An indoor research drone carries a small camera out in front on a bracket that is tilted by hand. Datum: the hinge's axis along y, x toward the aircraft, z up with the bracket level, mm.

- Hinge root: a knuckle 6 wide and 10 across, on an M3 bolt. Behind it a fixed plate begins at x = 6, its top at z = −1 and its underside at z = −5.
- Tilt: stops at 15° up and 56° down, clamped by the bolt between them.
- Camera board: 25 × 24, up to 50 g, two M2 screws 21 apart near its top, lens 12.5 below them, looking toward −x.
- Propeller blades turn 59 above the axis; nothing may reach them at any tilt.
- Landings at 2 g.
- Ten a year, used indoors.

The camera weighs at most 50 g, so about 1 N at 2 g, and print quality matters more than strength. I use PETG and print the bracket on its own floor, with supports only under the top bars and under the fingers' two stop teeth, which jut out 4 mm with their undersides just 15° from level.

The bracket is an open box 34 mm wide with 2.6 mm walls. That leaves 28.8 mm inside for the 25 mm board. The front wall is 3.5 mm thick, with two 2.2 mm screw holes and a lens window 22 mm wide below them. On each side a sloping bar ties the front to the floor; one side has no upright.

Two 3 mm fingers straddle the knuckle with 0.15 mm of play each side, which the bolt closes. A tooth on each finger lands on the root's plate at 15° up; there the highest corner is 43 mm above the axis, well under the blades. At 56° down the fingers' sloping undersides meet the plate's front edge, so neither stop needs another piece.

CAD program (CadQuery, mm):

```python
"""Camera bracket."""

from math import cos, radians, sin
import cadquery as cq

M3_CLEAR = 3.4
HINGE_R = 5
KNUCKLE_W = 6
FINGER_W = 3
ROOT_PLATE_T = 4
FORK_HALF = KNUCKLE_W / 2 + 0.15  # the bolt draws the fingers shut over this play
TILT_UP = 15
BRACKET_FRONT, BRACKET_BACK, BRACKET_UNDER, BRACKET_TOP, BRACKET_W, BRACKET_WALL = -75, -12, -15, 24, 34, 2.6
BRACKET_RIBS = (-58, -52, -46)
ON = (True, True, False)


def turned(x, y, angle):
    a = radians(angle)
    return x * cos(a) - y * sin(a), x * sin(a) + y * cos(a)


def outline(points, radius):
    """A polygon, its corners rounded."""
    return cq.Sketch().polygon([*points, points[0]]).vertices().fillet(radius).reset()


def both_sides(points):
    return [*points, *[(-u, v) for u, v in reversed(points)]]


half, floor, knee, bar, stop = BRACKET_W / 2, BRACKET_UNDER + 3, BRACKET_FRONT + 20, 3.5, ROOT_PLATE_T - HINGE_R
bracket = (
    cq.Workplane("XZ")
    .polyline([(BRACKET_FRONT, BRACKET_UNDER), (BRACKET_BACK, BRACKET_UNDER), (BRACKET_BACK, floor), (knee, BRACKET_TOP), (BRACKET_FRONT, BRACKET_TOP)])
    .close()
    .polyline([(BRACKET_FRONT + bar, floor), (knee - 2, floor), (knee - 2, BRACKET_TOP - bar), (BRACKET_FRONT + bar, BRACKET_TOP - bar)])
    .close()
    .extrude(half, both=True)
)
bracket = bracket.cut(
    cq.Workplane("XZ")
    .placeSketch(outline([(knee + 1, floor), (BRACKET_BACK - 6, floor), (knee + 1, BRACKET_TOP - 5.5)], 0.5))
    .extrude(half, both=True)
)
bracket = bracket.cut(
    cq.Workplane("XY", origin=(BRACKET_FRONT + bar, 0, floor))
    .box(-BRACKET_FRONT, BRACKET_W - 2 * BRACKET_WALL, BRACKET_TOP - floor, centered=(False, True, False))
)

# the far side has no upright
bracket = bracket.cut(
    cq.Workplane("XZ")
    .polyline([(knee - 3, floor), (knee + 3, floor), (knee + 3, BRACKET_TOP - 7.2), (knee - 2, BRACKET_TOP - bar), (knee - 3, BRACKET_TOP - bar)])
    .close()
    .extrude(-half)
)

# window for the lens, and holes for the camera's screws
front = cq.Workplane("YZ", origin=(BRACKET_FRONT, 0, 0))
bracket = (
    bracket
    .cut(front.placeSketch(outline(both_sides([(8, floor + 2), (11, floor + 5), (11, 5), (5, 11)]), 1.5)).extrude(bar))
    .cut(front.placeSketch(outline([(-4, 14), (4, 14), (0, 20.5)], 0.6)).extrude(bar))
    .cut(front.pushPoints([(-10.5, 16), (10.5, 16)]).circle(1.1).extrude(bar))
)

bracket = bracket.union(
    cq.Workplane("XY")
    .pushPoints([(x, 0) for x in BRACKET_RIBS])
    .box(2, BRACKET_W - 2 * BRACKET_WALL, 1, centered=ON)
    .translate((0, 0, floor))
)

for start in (FORK_HALF, -FORK_HALF - FINGER_W):
    finger = (
        cq.Workplane("XZ", origin=(0, -start, 0))
        .circle(HINGE_R)
        .extrude(FINGER_W)
        .polyline([(BRACKET_BACK - 8, BRACKET_UNDER), (-8, BRACKET_UNDER), (3.5, -3.5), (-3.2, 3.8), (BRACKET_BACK - 8, floor)])
        .close()
        .extrude(FINGER_W)
        .polyline([turned(x, z, TILT_UP) for x, z in ((0, stop), (9, stop), (9, 2), (2, 4.5))])  # tooth that meets the root
        .close()
        .extrude(FINGER_W)
        .moveTo(0, 0)
        .circle(M3_CLEAR / 2)
        .cutBlind(FINGER_W)
    )
    bracket = bracket.union(finger)

result = bracket
```
